Chips must be kept from falling into the linkage of a small gripper, whose body is open at the top: a slot 12.8 mm wide runs across its full 36 mm width, with an 18.6 mm round opening in the middle. The cover, 600 a year, lies on the face round this opening; a moving part comes to just under 0.5 mm below that face, and a robot adapter lies flat 2.6 mm above it, so neither the cover nor its two M2.5 button-head screws, with heads 1.4 mm high, may reach higher. The screws' threads are at (-4, -10.9) and (4, 10.9) mm from the centre, with the slot along the first axis, and pockets for larger screws begin 7.9 mm to either side of the centre and 8.2 mm to front and back.

The cover carries no load, so it only has to shut the opening in the height it is given. I mill it from 2.5 mm sheet of 5052 in one set-up and anodise it black against the coolant.

A strip 36 x 14.8 mm covers the slot, with 1 mm to rest on at each side, and stays short of the pockets to front and back. The round opening is wider than the strip, so an ear 13 mm wide runs out to front and back between the pockets, 26.8 mm over both.

The ears are milled down to 1 mm. With a 1.4 mm head on top, the screws end at 2.4 mm, below the adapter. The underside stays flat, because the moving part leaves less than 0.5 mm there. The holes are 2.7 mm for M2.5 screws. Two screws on a diagonal are enough to hold the plate down.

CAD program (CadQuery, mm):

```python
"""Cover."""

import cadquery as cq

BREAK = 0.4  # chamfer on the top edge of the strip's two ends
BODY_W = 36
COVER_W, COVER_T, COVER_GAP = 14.8, 2.5, 0.1
EAR_W, EAR_SPAN, EAR_T, EAR_R = 13, 26.8, 1, 2.5
COVER_SCREWS = [(-4, -10.9), (4, 10.9)]
COVER_HOLE = 2.7
FOOT = (True, True, False)


def cover_plate():
    """A strip across the body, with an ear to the front and one to the back."""
    ears = (
        cq.Workplane("XY")
        .box(EAR_W, EAR_SPAN, EAR_T, centered=FOOT)
        .edges("|Z")
        .fillet(EAR_R)
    )
    return (
        cq.Workplane("XY")
        .box(BODY_W, COVER_W, EAR_T, centered=FOOT)
        .union(ears)
        .edges("|Z")
        .filter(lambda e: abs(e.Center().x) < EAR_W and abs(e.Center().y) < COVER_W / 2 + 0.1)
        .fillet(EAR_R + COVER_GAP)
    )


strip = (
    cq.Workplane("XY")
    .box(BODY_W, COVER_W, COVER_T, centered=FOOT)
    .faces(">Z")
    .edges("|Y")
    .chamfer(BREAK)
)

screw_holes = (
    cq.Workplane("XY")
    .pushPoints(COVER_SCREWS)
    .circle(COVER_HOLE / 2)
    .extrude(COVER_T)
)

result = cover_plate().union(strip).cut(screw_holes)
```
